Please design the shaft that carries a mower's drive wheel and takes its torque from a gear motor. The motor must see no wheel load and no assembly force. Measure along the axis from the gearbox face, mm.

The motor's 8 mm shaft ends at 22 and has a 3 mm cross pin, 20 long, at 8. Screw heads leave 24 of diameter free near the face, from 3 outward. Two 6001 bearings (12 bore) lie at 15 to 23 and 30 to 38, with a 7 mm spacer of 16 outside diameter between them. A 12 mm lip seal runs at 40 to 47. The wheel's hub has a 12.1 bore and is driven by a 4 mm cross pin at 55. The wheel's floor rests on the shaft's end at 71 and is held by an M5 × 12 screw.

Torque is 5 N m, 8 at peak; the wheel brings 220 N at 60. Wet grass, fertiliser. 20,000 a year.

Wet grass and a lip seal call for stainless, and the shape is nearly all turning, so I use 303, which cuts well.

The journal is 12 mm. The wheel load bends it most at the outer bearing's centre: 220 × 26 / 170 mm³ = 34 MPa. The inner end widens to 22 mm and has a bore of 8.06 to 8.08 mm for the motor shaft, drawn at 8.07. A 3.1 mm slot across it takes the pin. A bore of 8 mm would have no clearance on the shaft, so it could bind and hand wheel load to the motor: the bearings' play, up to 0.018 mm over 15 mm, lets the inner end stray by 0.026 mm to either side, which takes 0.052 mm of the bore. From 8.06 mm up there is room for that, and the two push together without force. But the bearings' housing is loose on its bolts and only the motor shaft centres it, so it can come to rest with this gap all on one side. Its bolts must be tightened while the shaft's wheel end is pressed up against the bearings' play, as the wheel will press it; then the wheel load moves the inner end no further. The bore can still sit up to 0.04 mm off the motor shaft's axis, so the slot leaves the pin 0.05 mm on each side; at 3.06 mm it would leave 0.03 mm, and the pin would push the motor shaft aside twice a turn even without torque. Under torque one end of the pin still touches first, and pushes the motor shaft aside until the other end touches too. No width of slot prevents this side load on the motor; only a better centred housing lessens it. At 8 N m the pin presses each flank of the slot with 570 N, or 32 MPa over the pin's full width. But a round pin meets a flat flank along a line, at some 1500 MPa, so the 303 dents there by a few thousandths of a millimetre until it carries the load.

Where the bore runs on under the inner bearing the wall is 1.96 mm, and torsion there is 30 MPa. A 16 mm shoulder stops that bearing. Spacer, outer bearing and a circlip in an 11.5 mm groove follow. The groove starts 0.2 mm past the bearing and is 0.1 mm wider than the clip, which makes 0.3 mm of end play. The 4 mm cross hole at 55 stays just clear of the M5 thread's drilling.

The part in CadQuery (millimetres):

```python
"""Axle. Its bearings locate it. It goes over the gearbox's shaft, which centres the housing, and the shaft's cross pin drives its slot."""

import cadquery as cq

TRACK_Y = 244
HUB_FLOOR = -13
AXLE_D = 12
COUPLING_D = 22
MOTOR_SHAFT_D = 8
BORE_GAP = 0.07  # 0.06 to 0.08: more than the bearings' play can take up
AXLE_FROM = 4.5
BORE_TO = 24
BEARINGS_AT = (15, 30)
BEARING_W = 8
CROSS_PIN_AT = 55
CROSS_PIN_D = 4
DRIVE_SLOT_W = 3.1  # looser on the 3 mm pin than the bore is on the shaft
DRIVE_SLOT_TO = 10.5
SHOULDER_D, END_PLAY = 16, 0.2
GROOVE_AT = BEARINGS_AT[1] + BEARING_W + END_PLAY
TUB_Y = 160
AXLE_LEN = TRACK_Y + HUB_FLOOR - TUB_Y


def turned(*profile):
    """A body of revolution about z, from its (radius, z) corners."""
    return cq.Workplane("XZ").polyline(profile).close().revolve(360, (0, 0, 0), (0, 1, 0))


r, bore, groove = AXLE_D / 2, (MOTOR_SHAFT_D + BORE_GAP) / 2, GROOVE_AT
axle = (
    turned((0, AXLE_FROM), (COUPLING_D / 2 - 0.5, AXLE_FROM), (COUPLING_D / 2, AXLE_FROM + 0.5), (COUPLING_D / 2, BEARINGS_AT[0] - 1.5), (SHOULDER_D / 2, BEARINGS_AT[0]), (r, BEARINGS_AT[0]),
           (r, groove), (r - 0.25, groove), (r - 0.25, groove + 1.1), (r, groove + 1.1), (r, AXLE_LEN - 1.5), (r - 0.6, AXLE_LEN), (0, AXLE_LEN))
    .cut(turned((0, AXLE_FROM), (bore + 0.5, AXLE_FROM), (bore, AXLE_FROM + 0.5), (bore, BORE_TO), (0, BORE_TO + 2.4)))
    .cut(turned((0, AXLE_LEN + 1), (2.5, AXLE_LEN + 1), (2.5, AXLE_LEN - 10), (2.1, AXLE_LEN - 10), (2.1, AXLE_LEN - 12), (0, AXLE_LEN - 13.2)))
    .cut(cq.Workplane("XY").box(2 * COUPLING_D, DRIVE_SLOT_W, DRIVE_SLOT_TO, centered=(True, True, False)))
    .cut(cq.Workplane("YZ", origin=(0, 0, CROSS_PIN_AT)).circle(CROSS_PIN_D / 2).extrude(AXLE_D, both=True))
)

result = axle
```
